An operator cranks a lead screw by hand to set a conveyor's width, and each end of the screw needs a bearing. The screw's 10 mm journal passes through a 10 mm aluminium plate with a reamed 14 mm hole. Counted from the plate's inner face, the screw's shoulder, 14 mm across, begins 1.65 mm away. If the moving rail jams, the screw pushes toward the plate with up to 700 N. Turning is slow and rare, and nobody will come round with oil. Yearly need: 800.

Steel turning slowly in aluminium would gall, so a phosphor bronze bush lines the hole; it runs well with little grease. A ball bearing would be wasted on a few turns by hand.

The body is 14.04 mm in diameter, a press fit in the 14 mm hole, and 10 mm long, as the plate is thick. Pressing it in stretches the aluminium as well as squeezing the bush, so the bore closes by only about 0.025 mm of that 0.04 mm. I bore it to 10.06 mm, which leaves about 0.035 mm of running clearance, close enough for a screw turned by hand.

A flange of 18 mm takes the thrust and keeps the bush from being pushed through. It is 1.5 mm thick, so the shoulder has 0.15 mm of play. Even if the screw's thread leaves only half of the shoulder's 74 mm² to bear, 700 N gives about 19 MPa. A 0.4 mm chamfer starts the bush in its hole. All of it is turned and bored from bar.

CAD program (build123d, mm):

```python
"""Lead screw bush."""

from build123d import *

SIDE_T = 10
BUSH_D, BUSH_BORE, BUSH_FLANGE = 14, 10, 1.5


def outline(corners):
    """A sketch from its corners (u, v) or (u, v, radius)."""
    with BuildSketch(mode=Mode.PRIVATE) as sketch:
        Polygon(*[corner[:2] for corner in corners], align=None)
        for u, v, radius in (corner for corner in corners if len(corner) > 2):
            fillet(sketch.vertices().sort_by_distance((u, v, 0))[0], radius)
    return sketch.sketch


def turned(corners, mode=Mode.ADD):
    """Revolves an outline of (radius, z) about Z."""
    revolve(Plane.XZ * outline(corners), Axis.Z, mode=mode)


BUSH_SEAT_D, BUSH_RUN_D, BUSH_FLANGE_D = BUSH_D + 0.04, BUSH_BORE + 0.06, 18

r, bore = BUSH_SEAT_D / 2, BUSH_RUN_D / 2
with BuildPart() as part:
    turned([(bore, -SIDE_T), (r - 0.4, -SIDE_T), (r, 0.4 - SIDE_T), (r, 0), (BUSH_FLANGE_D / 2, 0), (BUSH_FLANGE_D / 2, BUSH_FLANGE), (bore, BUSH_FLANGE)])

result = part.part
```
